- Tyre for a mower's large driven wheel; has to grip wet grass on 60% banks.
- Datum: the wheel's axis and its middle plane, z outward. The axle runs 152 mm above the ground.
- Two rim discs are screwed together from inboard by eight screws on radius 113, in posts 7.6 mm across where they pass the rubber. Between them they leave a gap for clamped rubber, from z 25.1 to 27. Inside radius 105 the outboard disc is dished: it slopes inboard at 37°.
- The inboard disc has a rim of radius 123 and eight keys, 10 mm wide, at its edge.
- A foam ring, radius 123 to 145.5 and 43 wide, carries the tread from inside.
- A mudguard leaves radius 156, and 37 mm inboard of the middle.
- Load up to 133 N steady and 400 N in shocks; 15 Nm peak, 31 rpm.
- Sun, mud, hosing.

Grip on wet banks has to come from blocks that dig in, and the foam ring bears the load, so the tyre itself can be a thin skin. It is pressed in EPDM, which stands sun and water, with a 2.3 mm wall.

Each of 36 equal pitches has nine blocks: one in the middle, two beside it, two on the shoulders and four on the flanks. The middle blocks reach radius 152 and stand 4.5 mm above the crown. Their sides lean 14°, and the rubber gives as the mould's four slides leave the tread.

The two sides differ. The outboard side has an inward flange with eight 8 mm holes, which the discs clamp. The inboard side is open at radius 122.7, so the foam ring goes in there, and the edge is stretched on to the 123 mm rim.

Eight notches fit over the rim's keys. At 15 Nm these would see 15 / 0.123 = 122 N, about 15 N each, even without the clamp.

CAD program (CadQuery, mm):

```python
"""Rear tyre."""

import math
import cadquery as cq

DRAFT = 1  # walls that look upright lean by this
AXLE_Z = 152
TYRE_WALL, BEAD_R, BEAD_Z = 2.3, 123, 27
TYRE_SECTION = [(100, BEAD_Z), (128.5, BEAD_Z), (131, 32, 3.2), (145, 32, 8)]
TYRE_CROWN = (148.2, 0, 150)
STUDS = 36
RIM_SCREW_R = 113
RIM_SCREWS = 8


def slope(angle):
    return math.tan(math.radians(angle))


def outline(corners, inset=0):
    """A closed section through corners (r, z) or (r, z, radius), its sides moved in by inset; the first corner is sharp."""
    points = [cq.Vector(c[0], c[1], 0) for c in corners]
    hand = math.copysign(1, sum(a.cross(b).z for a, b in zip(points, points[1:] + points[:1])))
    section = cq.Workplane("XZ")
    for k, (corner, point) in enumerate(zip(corners, points)):
        a = (point - points[k - 1]).normalized()
        b = (points[(k + 1) % len(points)] - point).normalized()
        point = point + cq.Vector(-a.y - b.y, a.x + b.x, 0) * (hand * inset / (1 + a.dot(b)))
        if k == 0:
            section = section.moveTo(point.x, point.y)
        elif len(corner) < 3:
            section = section.lineTo(point.x, point.y)
        else:
            angle = math.atan2(a.cross(b).z, a.dot(b))
            r = max(corner[2] - inset * hand * math.copysign(1, angle), 0.4)
            reach = r * math.tan(abs(angle) / 2)
            start, end = point - a * reach, point + b * reach
            middle = point + (b - a).normalized() * (r * (1 / math.cos(angle / 2) - 1))
            section = section.lineTo(start.x, start.y).threePointArc((middle.x, middle.y), (end.x, end.y))
    return section.close()


def spun(corners, inset=0, angle=360):
    """A section (r, z) turned about z."""
    return outline(corners, inset).revolve(angle, (0, 0, 0), (0, 1, 0))


TYRE = [*TYRE_SECTION, TYRE_CROWN, *[(c[0], -c[1], *c[2:]) for c in reversed(TYRE_SECTION)]]


def knob(w, h, height, dent, lean=14):
    """A tread block along z with its top at z = 0, and a dent (x0, x1, y0, y1) in its top."""
    spread = 2 * height * slope(lean)
    block = cq.Workplane("XY", origin=(0, 0, -height)).rect(w + spread, h + spread).extrude(height, taper=lean)
    if dent:
        x0, x1, y0, y1 = dent
        block = block.cut(
            cq.Workplane("XY", origin=((x0 + x1) / 2, (y0 + y1) / 2, 0.1))
            .rect(abs(x1 - x0), abs(y1 - y0))
            .extrude(-1, taper=20)
        )
    return block


def tread(block, r, z, tilt, angle):
    """A block on the tyre, with its x along the axle."""
    return (
        block.rotate((0, 0, 0), (0, 1, 0), 90 - tilt)
        .translate((r, 0, z))
        .rotate((0, 0, 0), (0, 0, 1), angle)
    )


def all_round(pitch, count):
    """A whole tyre from one pitch of its tread."""
    first = pitch.val()
    others = [first.moved(cq.Location((0, 0, 0), (0, 0, 1), 360 * k / count)) for k in range(1, count)]
    return cq.Workplane(obj=first.fuse(*others, glue=True).clean())


def rim_keys(play=0.0):
    return (
        cq.Workplane("XY", origin=(0, 0, -BEAD_Z - 1))
        .polarArray(BEAD_R, 22.5, 360, 8)
        .rect(4 + 2 * play, 10 + 2 * play)
        .extrude(6, taper=DRAFT)
    )


def rear_tread():
    """One pitch of the tyre, solid to its axis."""
    step = 360 / STUDS
    pitch = spun([(0, BEAD_Z), *TYRE[1:-1], (0, -BEAD_Z)], angle=step)
    pitch = pitch.union(tread(knob(7.5, 7.5, 6, (-2, 2, -2, 2)), AXLE_Z, 0, 0, step / 4))
    for side in (1, -1):
        pitch = pitch.union(
            tread(knob(6, 6.5, 6, (-side * 4.5, side, -1.4, 1.4)), 151, side * 15, side * 6, 3 * step / 4)
        )
        pitch = pitch.union(tread(knob(6, 6.5, 7, None), 147.8, side * 28, side * 30, step / 4))
        for k in (1, 3):
            pitch = pitch.union(tread(knob(6, 5, 4, None), 137, side * 33.8, side * 86, k * step / 4))
    return pitch


FLANGE_Z = BEAD_Z - TYRE_WALL


def tyre_room():
    """The inner bead is stretched on to its rim; the outer flange follows the dish."""
    middle = spun([(0, 40), (105.4, 40), (105.4, BEAD_Z), (100, 22.8), (101.4, 21), (106.2, FLANGE_Z), (BEAD_R - 0.3, FLANGE_Z), (BEAD_R - 0.3, -40), (0, -40)])
    core = cq.Workplane("XY", origin=(0, 0, -40)).circle(BEAD_R - 1).extrude(80)
    return middle.union(spun(TYRE, TYRE_WALL).cut(core))


def make_rear_tyre():
    room = tyre_room().rotate((0, 0, 0), (0, 0, 1), 180)
    tyre = all_round(rear_tread().cut(room), STUDS)
    screws = (
        cq.Workplane("XY", origin=(0, 0, FLANGE_Z - 1))
        .polarArray(RIM_SCREW_R, 0, 360, RIM_SCREWS)
        .circle(8 / 2)
        .extrude(TYRE_WALL + 2)
    )
    return tyre.cut(rim_keys(0.3)).cut(screws)


result = make_rear_tyre()
```
